This piece joins the rod of a belt tensioner's strut to the aluminium eye at its end, and takes one end of the main spring.

Heights are from the floor of the eye's recess, 24 mm across and 5.2 mm deep, with a lip that can be staked inward. The spring, 14.3 mm inside and 21.5 mm outside, bears at height 2.5 with 390 to 910 N. The rod's shoulder, 8 mm across, must come to rest at height 8.5. Below it the rod has an 8 mm long M6 tip, its first 1.3 mm a plain neck. The rod pushes with up to 1,510 N, and pulls with 390 N when the strut is fully out. At the end of the inward stroke a hardened sleeve, 8 mm inside and 12 mm outside, strikes the same height. All of it runs in oil. 100,000 a year.

It is in effect a flanged nut, and is made like one: cold formed from 23MnB4, pierced, tapped and tempered.

The flange is 24.05 mm across, for a press fit in the recess, and 2.5 mm thick, so the spring bears on steel and not on the aluminium. That leaves 2.7 mm of the recess's lip above it to stake over. A 14 mm pilot centres the spring with 0.15 mm to spare all round, and tapers over its last 1.5 mm so the coils slip on.

The top face, 13 mm across at height 8.5, does two jobs. The rod's shoulder seats in the middle, so its push bypasses the thread, and the sleeve strikes the ring round it. A counterbore, 6.2 mm across and 2 mm deep, takes the rod's neck and the start of its thread. That leaves 6 mm of thread engaged for the 390 N pull.

CAD program (CadQuery, mm):

```python
"""Spring seat. A flanged nut on the rod. Its face meets the sleeve at the end of the inward stroke."""

import cadquery as cq

SEAT_D, SEAT_T, PILOT_D, PILOT_L = 24, 2.5, 14, 6  # the steel seat at each end of the spring
BARREL_D = 13
TIP = (6, 1)
RUN_OUT = 2
PRESS = 0.05
CHAMFER, ROOT_R = 0.4, 0.5  # lead-ins, and the root of a steel flange

seat, top = (SEAT_D + PRESS) / 2, SEAT_T + PILOT_L
nut = (
    cq.Workplane("XZ")
    .moveTo(0, 0)
    .lineTo(seat - CHAMFER, 0)
    .lineTo(seat, CHAMFER)
    .lineTo(seat, SEAT_T)
    .lineTo(PILOT_D / 2 + ROOT_R, SEAT_T)
    .tangentArcPoint((PILOT_D / 2, SEAT_T + ROOT_R), relative=False)
    .lineTo(PILOT_D / 2, top - 1.5)
    .lineTo(BARREL_D / 2, top)
    .lineTo(0, top)
    .close()
    .revolve(360, (0, 0), (0, 1))
    .faces(">Z")
    .workplane(origin=(0, 0, top))
    .cboreHole(TIP[0], TIP[0] + 0.2, RUN_OUT)
)

result = nut
```
